This part closes the brake end of a robot joint's motor and carries the shaft's fixed bearing. Heights count from the casing's open end, positive toward the brake.

- Casing: 119 mm outside, 104 mm bore, three M3 threads on a 111.5 mm circle at 60, 180 and 300°.
- Windings end at −4, between 64 and 100 mm diameter. The rotor's air gap is 0.5 mm.
- Bearing 35 × 47 × 7, from −1 to +6, with thrust both ways.
- Brake, 4 Nm: its back lies at +6 and covers the bearing's outer ring; three M3 on a 65 mm circle at 30, 150 and 270°.
- Three M2.5 board spacers on an 84 mm circle at 0, 120 and 240°.
- A heat conductor bringing 9.5 W: two M3 on the 111.5 mm circle at 258 and 282°.
- Six motor wires, 2 mm apart, leave at −20°, outside 92 mm diameter.
- All must pass a 120 mm bore. 600 a year.

The bearing must run true to the stator, because the air gap is only 0.5 mm. The flange is turned in 6061-T6, which also conducts the board's heat to the casing. Its pilot enters the 104 mm bore by 2 mm with 0.01 mm of play a side.

The bearing's seat is 7 mm deep, so the outer ring ends flush at +6. A 2 mm lip with a 43 mm bore holds it on the motor's side and the brake's back holds it on the other. Thrust is taken both ways without a retaining ring.

The rim is 6 mm thick and 119 mm across, like the casing. Inside the pilot the plate is 8 mm thick, which gives the brake's M3 threads their full 8 mm. Its face stays 2 mm clear of the windings.

A 12 mm notch, open to the rim, lets the six wires out within the 119 mm outline.

The part in FreeCAD (millimetres):

```python
"""Rear flange 32. z points toward the brake, and the casing's open end lies at z = 96."""

import math
import FreeCAD as App
import Part
from FreeCAD import Vector

LEAD_IN = 0.5
FIT = 0.01
BEARING_W = 7
REAR_T = 6
PILOT = 2
SPACER_ANGLES = (0, 120, 240)
REAR_ANGLES = (60, 180, 300)
BRAKE_ANGLES = (30, 150, 270)
SINK_ANGLES = (258, 282)
LEAD_NOTCH = 12
LEAD_ANGLE = -20

# Heights run along the joint's axis from the face of the link that it turns, toward the cap; round sizes are radii.
small_screw = 3
seat_z = 48
casing_r = 59.5
stator_r = 52
stack = 30
end_turn = 6
journal = 17.5
brake_r = 36
spacer_r = 42

stack_z = seat_z + 2 + end_turn
coil_z = stack_z + stack + end_turn
casing_z = coil_z + 4
brake_z = casing_z + REAR_T
rear_bearing_z = brake_z - BEARING_W
bearing_r = journal + 6
wall_r = (casing_r + stator_r) / 2
UP, DOWN = Vector(0, 0, 1), Vector(0, 0, -1)


def polar(r, angle, z=0):
    return Vector(r * math.cos(math.radians(angle)), r * math.sin(math.radians(angle)), z)


CLEARANCE = {2.5: 2.9, 3: 3.4, 4: 4.5, 5: 5.5, 6: 6.6, 8: 9, 10: 11, 12: 13.5}


def turn(profile):
    """Revolves (radius, height) points about z."""
    points = [Vector(r, 0, z) for r, z in profile]
    return Part.Face(Part.makePolygon(points + points[:1])).revolve(Vector(0, 0, 0), UP, 360)


def circle_of(r, angles, z, d, depth):
    """Tools for holes of one size, drilled down from z."""
    over = 0.3
    return [Part.makeCylinder(d / 2, depth + 2 * over, polar(r, a, z + over), DOWN) for a in angles]


def lead_notch(z0, z1):
    """The motor's leads leave toward the brake, inside the casing's outline, so they pass the 120 mm bore with the motor."""
    r = LEAD_NOTCH / 2
    start = stator_r - 6
    x0, x1 = start + r, start + 40 - r
    a, b, c, d = Vector(x0, -r, z0), Vector(x1, -r, z0), Vector(x1, r, z0), Vector(x0, r, z0)
    outline = Part.Wire([
        Part.LineSegment(a, b).toShape(),
        Part.LineSegment(b, c).toShape(),
        Part.LineSegment(c, d).toShape(),
        Part.Arc(d, Vector(start, 0, z0), a).toShape(),
    ])
    notch = Part.Face(outline).extrude(Vector(0, 0, z1 - z0))
    return notch.rotated(Vector(0, 0, 0), UP, LEAD_ANGLE)


def rear_flange_profile():
    """It holds the fixed bearing, whose outer ring lies between this lip and the brake's back."""
    z, lip, boss, pilot = coil_z + 1, journal + 4, bearing_r + 3, stator_r - FIT
    return [
        (lip, z),
        (boss, z),
        (boss, casing_z - PILOT),
        (pilot - LEAD_IN, casing_z - PILOT),
        (pilot, casing_z - PILOT + LEAD_IN),
        (pilot, casing_z),
        (casing_r, casing_z),
        (casing_r, brake_z - LEAD_IN),
        (casing_r - LEAD_IN, brake_z),
        (bearing_r + LEAD_IN, brake_z),
        (bearing_r, brake_z - LEAD_IN),
        (bearing_r, rear_bearing_z),
        (lip, rear_bearing_z),
    ]


def rear_flange_holes():
    return (circle_of(wall_r, REAR_ANGLES, brake_z, CLEARANCE[3], REAR_T)
            + circle_of(brake_r - 3.5, BRAKE_ANGLES, brake_z, small_screw, REAR_T + PILOT)
            + circle_of(spacer_r, SPACER_ANGLES, brake_z, 2.5, REAR_T + PILOT)
            + circle_of(wall_r, SINK_ANGLES, brake_z, 3, REAR_T))


flange = turn(rear_flange_profile())
flange = flange.cut(lead_notch(coil_z, brake_z))
for hole in rear_flange_holes():
    flange = flange.cut(hole)

result = flange
Part.show(result)
```
